A toy's wheel turns on a plain wire axle and needs something at the axle's end to keep it on.

- Axle: 1.0 mm spring steel. Its last 0.6 mm is a head 1.2 across. The wire's end stands 2.4 mm out of the wheel's hub.
- Hub: its end face is 2.9 across, round a 1.3 bore. It needs 0.2 mm of free play.
- The sharp wire end must be covered, with nothing that scratches a child.
- It is pushed on along the axle in one stroke of a hand press, without glue, and must not come off when the wheel is knocked sideways.
- There is no limit on room outward, but it should look like a wheel nut and not a knob.
- 300,000 a year.

The wire's head gives the hold, so the cap only has to snap over it. Its bore is blind, with three narrow ribs that leave 0.92 mm between them. As the cap is pressed on, the ribs give way to the 1.2 mm head and close again on the 1.0 mm wire behind it. Flutes between the ribs reach 1.3 mm and take some of the plastic that is pushed aside, but not all: the bore's section is 1.04 mm² and the head's 1.13. So the cap also stretches round the head, by about 4% at the bore, which PP bears. A cone at the mouth centres the wire.

Depth sets the wheel's play. The bore is 2.2 mm deep and the wire stands out 2.4, so pressing to the floor leaves the wanted 0.2 mm without a gauge.

The cap is 5 mm across, well over the hub's bore, and 3.2 mm long. That leaves 1 mm of plastic over the wire's end. Its sides taper by 4 degrees and the outer edge is rounded to 0.8 mm.

PP is tough enough for the snap, and injection moulding forms the ribs at no extra cost.

The part in CadQuery (millimetres):

```python
"""Axle cap."""

import math
import cadquery as cq

BORE_GRIP = 0.08
RIB_LAND = 12  # degrees of the bore that each rib takes
LEG_D = 1
BARB_D = 1.2
CAP_D, CAP_L, CAP_GRIP = 5, 3.2, 2.2


def ribbed_bore(diameter, between, depth):
    """A blind bore along z with a lead-in. Three flutes reach out to the diameter, and leave three narrow crush ribs with so much between them."""
    off = (diameter ** 2 - between ** 2) / (diameter - between * math.cos(math.radians(60 - RIB_LAND / 2))) / 4
    profile = (
        cq.Sketch()
        .circle(between / 2)
        .parray(off, 0, 360, 3)
        .circle(diameter / 2 - off)
        .reset()
        .clean()
    )
    lead_in = cq.Solid.makeCone(diameter / 2 + 0.2, between / 2 - 0.1, 0.7)
    return cq.Workplane("XY").placeSketch(profile).extrude(depth).union(cq.Workplane(obj=lead_in))


cap = (
    cq.Workplane("XY")
    .circle(CAP_D / 2)
    .extrude(CAP_L, taper=4)
    .faces(">Z")
    .edges()
    .fillet(0.8)
    .cut(ribbed_bore(BARB_D + 0.1, LEG_D - BORE_GRIP, CAP_GRIP))
)

result = cap
```
